The turret turns under the fixed base of a ceiling-hung robot and carries its first two drives. Datum: the vertical J1 axis at the ceiling face, z up, x toward the shoulder.
- J1 reducer: seat at z −120, facing up; pilot Ø182, sixteen M8 on Ø206.
- J2 reducer: same fittings; axis along y at x 100, z −430; seat at y −55, facing −y. A stop block on it reaches 134 mm from its axis.
- Upper arm: turns about J2 with its inner face at y −130. Its stop dog, in front of the reducer's flange, reaches 130 mm from the axis.
- Motors: 100 mm square, 172 long, parallel to each joint and 79.4 mm off its axis (J1's toward −x, J2's upward). Flanges lie 85 mm behind the seats; pilot Ø95, four M8 on Ø115. Each has a shaft seal.
- Stop pin: Ø28 socket at x 127, from z −150 to −220.
- The base ends at z −184. Its bore, 151 mm in radius, takes the top of the turret.
- A 25 mm harness runs from J1's hollow to J2's. In each it lies in a Ø45 steel sleeve, which turns in a 45 × 60 × 8 shaft seal in the turret.
- Load: 3.5 kN m about J2, and up to 3.9 kN m about J1 through the stop pin.
- Coolant outside, gear grease inside.
- 500 a year.

Two reducer seats at right angles, two gear rooms and a harness room have to be one stiff piece. I make it a ductile iron sand casting, with a core for the rooms, and mill only the seats and joint faces.

The neck is Ø320, flattened on two sides, with 9 mm walls. Taken as a plain tube, it sees 3.5 kN m / (π × 155.5² × 9) = 5 MPa, and the stop pin's load twists it at 3.9 kN m / (2π × 155.5² × 9) = 3 MPa, so stiffness and sound casting decide the wall, not strength. The Ø402 rim starts 5 mm below the base. Inside the base, the stop pin's boss reaches 148.5 mm from the axis and clears the bore by 2.5 mm, so the two don't touch as the turret turns.

A pocket of 139 mm radius round the J2 seat clears the upper arm's stop dog by 9 mm as it swings. The stop block stands on the open side, away from the pocket's wall. The J1 motor goes in from below, through a 124 × 112 mm opening in the sloping underside. The J2 motor goes in through the open end of the shoulder barrel. Both openings have rims with Ø11 bosses behind the tapped holes, so that the holes stay blind. Each gear room has its own wall. The seal round the cable sleeve keeps the grease from the harness; the motor's shaft seal and an O-ring under its pilot keep it from the motor.

The model, in CadQuery:

```python
"""Turret."""

import math
import cadquery as cq

SHOULDER_OUT, SHOULDER_DOWN = 100, 430
DRAFT = 1.2
IRON_WALL = 9
MOTOR_CORD = 2
SQUEEZED = 0.78
LEAD = 0.5


class MOTOR_100:
    frame, pilot, pcd, screw = 100, 95, 115, 8


class LARGE:
    flange, pcd, screw, screws = 222, 206, 8, 16
    pilot, pilot_t = 182, 20
    module, wheel, pinion = 1.25, 100, 27
    gear_z, floor, back, motor_z = -30, -48, -60, -85
    motor = MOTOR_100
    sleeve, seal, case_thread = 45, (45, 60, 8), 21
    centres = module * (wheel + pinion) / 2
    port = round(module * (pinion + 2) + 5)  # the pinion goes in through this bore


REGISTER = 3  # depth of the recess that takes a reducer's output or a motor's pilot
MOTOR_RECESS = REGISTER + SQUEEZED * MOTOR_CORD  # with an O-ring under the pilot


class PINION_POCKET:  # room for the pinion and its end washer; the roof is measured from the reducer's seat
    roof, washer = -23, 30


class J1_STOP:
    r, d, floor, mouth = 127, 28, -220, -150
    vent, boss, under = 8, (42, 60), 10


class J2_STOP:
    angle = 232


class ZERO_PIN:
    d, depth, j1, j2 = 5, 5, 166, 120


class LIFTING:  # for eyebolts, or the posts of the cradle that raises the robot to its plate
    screw, deck, depth = 12, 135, 20


class PORT:  # for grease
    thread, bore, depth = 8, 7, 10


class CLIP:
    base, reach = 24, 9


COVER_THREAD = 10


class TAPPED_BOSS:  # behind a thin rim or deck, it keeps the tapped hole blind
    d, depth = 11, 16


POST = 14  # at the root of a cast post for a clamp or lug: little thicker than the wall that feeds it
J1_SEAT = -120
MARKS = (-122, -51)  # angles of the zero marks on the base's lip; the J1 zero pin goes in at the first
RIM_R, RIM_TOP, RIM_LOW, NECK_R, NECK_Z, NECK_BLEND, FLAT_Y, FAR_FLAT_Y = 201, -189, -223, 160, -244, 40, 122, 146
J2_SEAT, J2_RING, BARREL_R, BARREL_END, HOOD_R, POCKET_R = -55, 55, 102, 156, 88, 139
POCKET_FLOOR = 17  # in front of the J2 seat


class J2_RECESS:  # round the flange of the J2 reducer
    d, floor = LARGE.flange + 6, -2


SLOPE, SLOPE_X, SLOPE_Z = 27, -80, -401  # the underside, and the middle of its hatch
GUARDS, GUARD_Z, GUARD_H = (-88, -46), (-340, -258), 4  # the two raised ribs


class TURRET_HATCH:
    back, front, half, rim, rise = -76, 76, 70, 14, 4


class J1_INLET:  # grease goes in under the reducer
    angle, z = 70, -150


XY = cq.Plane.named("XY")
NEAR = cq.Plane.named("XZ")  # x and z of the turret, looking toward -y, the upper arm's side
FAR = cq.Plane((0, 0, 0), (-1, 0, 0), (0, 1, 0))
J1_FACE = cq.Plane((0, 0, J1_SEAT), (-1, 0, 0), (0, 0, 1))
J2_FACE = cq.Plane((SHOULDER_OUT, J2_SEAT, -SHOULDER_DOWN), (0, 0, 1), (0, -1, 0))
SHOULDER_END = cq.Plane((SHOULDER_OUT, BARREL_END, -SHOULDER_DOWN), (0, 0, 1), (0, 1, 0))
SLOPE_COS, SLOPE_SIN = math.cos(math.radians(SLOPE)), math.sin(math.radians(SLOPE))
SLOPE_FACE = (
    cq.Workplane(cq.Plane((SLOPE_X, 0, SLOPE_Z), (SLOPE_COS, 0, -SLOPE_SIN), (-SLOPE_SIN, 0, -SLOPE_COS)))
    .workplane(offset=TURRET_HATCH.rise)
    .plane
)
TURRET_CLIP = cq.Plane((58, 55, -SHOULDER_DOWN), (-1, 0, 0), (0, 1, 0))
TURRET_EARTH = cq.Plane((SHOULDER_OUT, 10, -482), (1, 0, 0), (0, 1, 0))


def polar(r, angle):
    return r * math.cos(math.radians(angle)), r * math.sin(math.radians(angle))


def ring(d, count, first=0):
    """A bolt circle."""
    return [polar(d / 2, first + 360 * k / count) for k in range(count)]


def grid(x, y, at=(0, 0)):
    return [(at[0] + i * x / 2, at[1] + j * y / 2) for i, j in ((1, 1), (-1, 1), (-1, -1), (1, -1))]


def both(points):
    """The points and their mirror images across x."""
    return [*points, *((x, -y) for x, y in reversed(points))]


def outline(points):
    """A polygon; a third number rounds that corner."""
    corners = []
    if sum(a[0] * b[1] - a[1] * b[0] for a, b in zip(points, [*points[1:], points[0]])) < 0:
        points = points[::-1]
    for before, here, after in zip([points[-1], *points], points, [*points[1:], points[0]]):
        p, r = cq.Vector(*here[:2]), here[2] if len(here) > 2 else 0
        if r > 0:
            a, b = (cq.Vector(*before[:2]) - p).normalized(), (cq.Vector(*after[:2]) - p).normalized()
            half = a.getAngle(b) / 2
            corners.append((p + a * (r / math.tan(half)), p + (a + b).normalized() * (r / math.sin(half) - r), p + b * (r / math.tan(half))))
        else:
            corners.append((p, None, p))
    edges = []
    for (start, middle, end), following in zip(corners, corners[1:] + corners[:1]):
        if middle is not None:
            edges.append(cq.Edge.makeThreePointArc(start, middle, end))
        if (end - following[0]).Length > 1e-6:
            edges.append(cq.Edge.makeLine(end, following[0]))
    return cq.Wire.assembleEdges(edges)


def wrap(circles, inset=0):
    """The outline of a band laid anticlockwise round circles (x, y, r)."""
    circles = [(cq.Vector(x, y), r - inset) for x, y, r in circles]
    pairs = list(zip(circles, circles[1:] + circles[:1]))
    normals = [math.atan2((b - a).y, (b - a).x) - math.acos((ra - rb) / (b - a).Length) for (a, ra), (b, rb) in pairs]
    on = lambda centre, r, angle: centre + cq.Vector(math.cos(angle), math.sin(angle)) * r
    edges = []
    for k, ((a, ra), (b, rb)) in enumerate(pairs):
        sweep = (normals[k] - normals[k - 1]) % math.tau
        edges += [cq.Edge.makeThreePointArc(on(a, ra, normals[k - 1]), on(a, ra, normals[k - 1] + sweep / 2), on(a, ra, normals[k])),
                  cq.Edge.makeLine(on(a, ra, normals[k]), on(b, rb, normals[k]))]
    return cq.Wire.assembleEdges(edges)


def oblong(w, h, r=0, at=(0, 0)):
    return outline([(*p, r) for p in grid(w, h, at)])


def disc(d, at=(0, 0)):
    return cq.Wire.makeCircle(d / 2, cq.Vector(*at), cq.Vector(0, 0, 1))


def prism(wire, z0, z1, at=XY, draft=0, edge=0):
    """An outline drawn from z0 to z1 of a plane; it narrows by the draft, and its far edge is rounded."""
    solid = cq.Workplane("XY").add(wire).toPending().extrude(abs(z1 - z0), taper=draft)
    if edge:
        solid = solid.faces(">Z").edges().fillet(edge)
    if z1 < z0:
        solid = solid.mirror("XY")
    return cq.Workplane(obj=solid.val().moved(cq.Location(at) * cq.Location((0, 0, z0))))


def turn(profile, at=XY):
    """A profile of (radius, z) revolved about the plane's z."""
    plane = cq.Plane(at.origin, at.xDir, at.yDir * -1)
    wire = outline(profile).moved(cq.Location(plane))
    return cq.Workplane(plane).add(wire).toPending().revolve(360, (0, 0, 0), (0, 1, 0))


def holes(points, d, z0, z1, at=XY):
    return cq.Workplane(at).workplane(offset=z0).pushPoints(points).circle(d / 2).extrude(z1 - z0)


def seat(d, mouth, floor, at=XY):
    """A bore with a lead-in at its mouth."""
    way = math.copysign(LEAD, floor - mouth)
    return turn([(0, mouth - way), (d / 2 + 2 * LEAD, mouth - way), (d / 2, mouth + way), (d / 2, floor), (0, floor)], at)


def shifted(points, x):
    return [(p[0] + x, p[1]) for p in points]


def motor_screws(motor, x=0):
    return shifted(ring(motor.pcd, 4, 45), x)


def case_screws(drive):
    return ring(drive.pcd, drive.screws, 180 / drive.screws)


def motor_pad(drive):
    return oblong(drive.motor.frame + 16, drive.motor.frame + 16, 24, (drive.centres, 0))


def motor_land(drive, at):
    """The raised ring and the four bosses that a motor sits on."""
    motor = drive.motor
    return (
        cq.Workplane(at)
        .workplane(offset=drive.motor_z)
        .pushPoints([(drive.centres, 0)])
        .circle((motor.frame + 1) / 2)
        .extrude(4)
        .pushPoints(motor_screws(motor, drive.centres))
        .circle(motor.screw + 1)
        .extrude(4)
    )


def gear_case(drive, at):
    """The wall round the gear room, and the pad for the motor"""
    r = drive.pilot / 2 + 6
    return (
        turn([(0, -1), (r + 3, -1), (r + 1, drive.back, 8), (0, drive.back)], at)
        .union(prism(motor_pad(drive), drive.floor + 1, drive.motor_z + 3, at))
        .union(motor_land(drive, at))
        .union(prism(disc(drive.flange - 1), -1.5, -drive.case_thread - 7, at))
        .union(prism(disc(drive.port + 18, (drive.centres, 0)), -2, drive.floor, at))
    )


def gear_room(drive, at):
    """The cored room for the spur pair and its grease"""
    r = drive.pilot / 2 - 3
    return (
        turn([(0, 12), (r, 12), (r, drive.floor, 5), (0, drive.floor)], at)
        .union(prism(disc(drive.port + 4, (drive.centres, 0)), PINION_POCKET.roof, drive.floor + 1, at))
        .union(prism(disc(PINION_POCKET.washer, (drive.centres, 0)), drive.gear_z + 7, drive.gear_z, at))
        .union(prism(disc(drive.sleeve - 1), drive.floor + 2, drive.motor_z - 2, at))
        .union(prism(disc(drive.port, (drive.centres, 0)), drive.floor + 2, drive.motor_z, at))
        .union(prism(disc(drive.motor.pilot - 6, (drive.centres, 0)), drive.motor_z - 2, drive.back + 3, at, 3, 3))
    )


def drive_seats(body, drive, at):
    """Bores and threads for reducer, sleeve seal and motor."""
    return (
        body.cut(seat(drive.pilot, 0, -drive.pilot_t - 1, at))
        .cut(holes(case_screws(drive), drive.screw, 0, -drive.case_thread, at))
        .cut(holes([(0, 0)], drive.seal[1] + 6, drive.floor + 1, drive.floor - 1, at))
        .cut(seat(drive.seal[1], drive.floor - 1, drive.floor - 1 - drive.seal[2], at))
        .cut(holes([(0, 0)], drive.sleeve + 4, drive.floor, drive.motor_z - 1, at))
        .cut(holes([(drive.centres, 0)], drive.motor.pilot, drive.motor_z, drive.motor_z + MOTOR_RECESS, at))
        .cut(holes(motor_screws(drive.motor, drive.centres), drive.motor.screw, drive.motor_z, drive.motor_z + 1.6 * drive.motor.screw, at))
    )


def grease_port(body, at, depth):
    """A spot face and an M8 port; the plane lies on the spot face and looks outward."""
    return body.cut(holes([(0, 0)], 14, 0, 8, at)).cut(holes([(0, 0)], 8, 0, -depth, at))


def radial(angle, r, z):
    """A plane that looks outward from the z axis."""
    return cq.Plane((*polar(r, angle), z), (0, 0, 1), (*polar(1, angle), 0))


def taper_port(body, at, depth):
    """A grease way, tapped at its mouth for a flush plug; the plane looks outward."""
    return body.cut(holes([(0, 0)], PORT.thread, 2, -PORT.depth, at)).cut(holes([(0, 0)], PORT.bore, 0, -depth, at))


J1_ZERO = polar(ZERO_PIN.j1, MARKS[0])
NECK_EDGE = [(91, 30 - FLAT_Y, 30), (225, 42, 30), (56, FAR_FLAT_Y - 30, 30), (-56, FAR_FLAT_Y - 30, 30), (-225, 42, 30), (-91, 30 - FLAT_Y, 30)]  # the flats, and their run-out into the round neck
SHOULDER_EDGE = [(0, 0, BARREL_R - 3), (LARGE.centres, 0, HOOD_R)]
SHOULDER_SCREWS = [polar(BARREL_R - 10, a) for a in (74, 196, 286)] + shifted([polar(HOOD_R - 7, a) for a in (-40, 40)], LARGE.centres)
TURRET_HATCH_EDGE = [(TURRET_HATCH.front - 18, TURRET_HATCH.half - 18, 18), (TURRET_HATCH.back + 40, TURRET_HATCH.half - 40, 40),
                     (TURRET_HATCH.back + 40, 40 - TURRET_HATCH.half, 40), (TURRET_HATCH.front - 18, 18 - TURRET_HATCH.half, 18)]
TURRET_HATCH_SCREWS = both([(TURRET_HATCH.front - 7, 36), (26, TURRET_HATCH.half - 7), (-34, TURRET_HATCH.half - 7), (TURRET_HATCH.back + 7, 26)])
TURRET_PORTS = [(radial(J1_INLET.angle, LARGE.flange / 2 - 0.5, J1_INLET.z), 25),
                (cq.Plane(cq.Location(J2_FACE) * cq.Location(radial(-75, LARGE.flange / 2, -36))), 26)]  # mouth, depth
J1_SOCKET, DECK_EYES, J2_ZERO = (J1_STOP.r, 0), both([(0, LIFTING.deck)]), polar(ZERO_PIN.j2, J2_STOP.angle - 180)
TURRET_THREADS = (((0, -CLIP.base / 2 - CLIP.reach), TURRET_CLIP), ((0, 0), TURRET_EARTH))
J2_PORT = cq.Plane((SHOULDER_OUT, J2_SEAT + 36, 1 - SHOULDER_DOWN - LARGE.flange / 2), (1, 0, 0), (0, 0, -1))


def turret_body(wall):
    """Flared rim, neck with its two flats and the shoulder barrel, drawn wall inside the skin."""
    flare = (NECK_Z - RIM_LOW) / (NECK_R - RIM_R)
    under = lambda x: SLOPE_Z - (x - SLOPE_X) * math.tan(math.radians(SLOPE)) + 1.1 * wall
    near, far = (
        prism(outline([(-180 * flip, -200), (-180 * flip, under(-180)), (20 * flip, under(20)), (180 * flip, under(20) + 30), (180 * flip, -200)]), 0, 170, plane, DRAFT)
        for plane, flip in ((NEAR, 1), (FAR, -1))
    )
    r = NECK_R - wall
    on_flare = lambda radius: RIM_LOW - flare * (RIM_R - radius) + 1.15 * wall
    shell = [(0, 0, BARREL_R), (LARGE.centres, 0, HOOD_R + 3)]
    return (
        turn([(0, RIM_LOW + 8), (RIM_R - 16, RIM_LOW + 8), (RIM_R - 16, on_flare(RIM_R - 16) + 0.8), (r, on_flare(r) + 0.8, NECK_BLEND + wall), (r, -480), (0, -480)])
        .intersect(prism(wrap(NECK_EDGE, wall), RIM_TOP, -490))
        .intersect(near.union(far))
        .union(turn([(0, RIM_TOP - wall), (RIM_R - wall, RIM_TOP - wall, wall / 3), (RIM_R - wall, RIM_LOW + 0.6 * wall, 9 - wall / 2), (90, on_flare(90)), (0, on_flare(90))]))
        .union(prism(wrap(shell, wall), J2_SEAT, -5 - wall, J2_FACE, DRAFT, 20 - wall))
        .union(prism(wrap(shell, wall), J2_SEAT, J2_SEAT - BARREL_END + 1.1 * wall, J2_FACE, DRAFT))
        .cut(prism(disc(2 * (POCKET_R + wall + 3)), 125, POCKET_FLOOR - wall, J2_FACE, 1.5, 6 + wall))
        .cut(prism(disc(J2_RECESS.d + 2 * wall), 40, J2_RECESS.floor - wall, J2_FACE))
    )


def turret_skin():
    skin = (
        turret_body(0)
        .union(prism(wrap(TURRET_HATCH_EDGE, -1), -TURRET_HATCH.rise - 3, 0, SLOPE_FACE))
        .cut(prism(disc(LARGE.flange + 5), 40, -1.5, J2_FACE))
        .union(turn([(0, J1_SEAT), (LARGE.flange / 2, J1_SEAT), (LARGE.flange / 2, RIM_TOP, 6), (LARGE.flange / 2 + 8, RIM_TOP), (LARGE.flange / 2 + 8, RIM_TOP - 2), (0, RIM_TOP - 2)]))
        .union(turn([(0, 0), (LARGE.flange / 2, 0), (LARGE.flange / 2 + 1.2, -J2_RING), (BARREL_R - 3, -J2_RING - 9), (0, -J2_RING - 9)], J2_FACE))
        .union(prism(motor_pad(LARGE), LARGE.floor + 1, RIM_TOP - J1_SEAT - 2, J1_FACE))
        .union(prism(oblong(*J1_STOP.boss, 19, J1_SOCKET), RIM_TOP - 2, J1_STOP.mouth))
        .union(prism(oblong(J1_STOP.boss[0] - 12, J1_STOP.boss[1] - 2, at=(LARGE.flange / 2, 0)), RIM_TOP - 2, J1_STOP.mouth))
    )
    for x in GUARDS:
        skin = skin.union(prism(oblong(20, GUARD_Z[1] - GUARD_Z[0], 8, (x, sum(GUARD_Z) / 2)), FLAT_Y - 16, FLAT_Y + GUARD_H, NEAR, 5, 3))
    return skin


def turret_room():
    """One room for both motors and the harness, and the two gear rooms"""
    x, y = TURRET_HATCH_SCREWS[0]
    room = (
        turret_body(IRON_WALL)
        .union(prism(disc(LARGE.flange - 2 * IRON_WALL - 4), J1_SEAT + LARGE.back, RIM_TOP - 12))
        .union(prism(oblong(LARGE.motor.frame + 4, LARGE.motor.frame + 4, 12, (LARGE.centres, 0)), LARGE.motor_z - 20, SLOPE_Z - J1_SEAT + 10, J1_FACE))
        .union(prism(wrap(SHOULDER_EDGE, 14), -22, 12, SHOULDER_END))
        .cut(holes(SHOULDER_SCREWS, TAPPED_BOSS.d, 0, -TAPPED_BOSS.depth, SHOULDER_END))
        .union(prism(wrap(TURRET_HATCH_EDGE, TURRET_HATCH.rim), -24, 12, SLOPE_FACE))
        .union(prism(wrap(TURRET_HATCH_EDGE, TURRET_HATCH.rise), -TAPPED_BOSS.depth, -IRON_WALL, SLOPE_FACE))  # the wall follows the raised frame
        .cut(holes(TURRET_HATCH_SCREWS, TAPPED_BOSS.d, 0, -TAPPED_BOSS.depth, SLOPE_FACE))
        .cut(prism(disc(J2_RECESS.d + 2 * IRON_WALL), POCKET_FLOOR, J2_RECESS.floor - IRON_WALL, J2_FACE))  # the wall of the J2 recess runs on behind the frame
        .cut(prism(oblong(TAPPED_BOSS.d, TAPPED_BOSS.d, at=(x, y + TAPPED_BOSS.d / 2)), 0, -TAPPED_BOSS.depth, SLOPE_FACE))  # and the nearest boss joins it
    )
    for at in (J1_FACE, J2_FACE):
        room = room.cut(gear_case(LARGE, at)).union(gear_room(LARGE, at))
    room = room.cut(holes(DECK_EYES, 2 * LIFTING.screw, RIM_TOP, RIM_TOP - LIFTING.depth - 10))
    room = room.cut(holes([J1_SOCKET], J1_STOP.boss[0], RIM_TOP, J1_STOP.floor - J1_STOP.under))
    for place, at in TURRET_THREADS:
        room = room.cut(prism(disc(POST, place), J2_SEAT - LARGE.back - 2 - at.origin.y, 0, at, 1))
    return room


turret = turret_skin().cut(turret_room())
for at in (J1_FACE, J2_FACE):
    turret = drive_seats(turret, LARGE, at)
turret = turret.cut(holes(SHOULDER_SCREWS, 5, 0, -COVER_THREAD, SHOULDER_END))
turret = turret.cut(holes(TURRET_HATCH_SCREWS, 5, 0, -COVER_THREAD, SLOPE_FACE))
for port in TURRET_PORTS:
    turret = taper_port(turret, *port)
turret = (
    turret.cut(seat(J1_STOP.d, J1_STOP.mouth, J1_STOP.floor, cq.Plane((*J1_SOCKET, 0), (1, 0, 0), (0, 0, 1))))
    .cut(holes([J1_SOCKET], J1_STOP.vent, J1_STOP.floor, J1_STOP.floor - J1_STOP.under))
    .cut(holes(DECK_EYES, LIFTING.screw, RIM_TOP, RIM_TOP - LIFTING.depth))
    .cut(holes([J1_ZERO], ZERO_PIN.d, RIM_TOP, RIM_TOP - ZERO_PIN.depth))
    .cut(holes([J2_ZERO], ZERO_PIN.d, POCKET_FLOOR, POCKET_FLOOR - ZERO_PIN.depth, J2_FACE))
)
for place, at in TURRET_THREADS:
    turret = turret.cut(holes([place], 5, 0, -COVER_THREAD, at))
turret = grease_port(turret, J2_PORT, 24)

result = turret
```
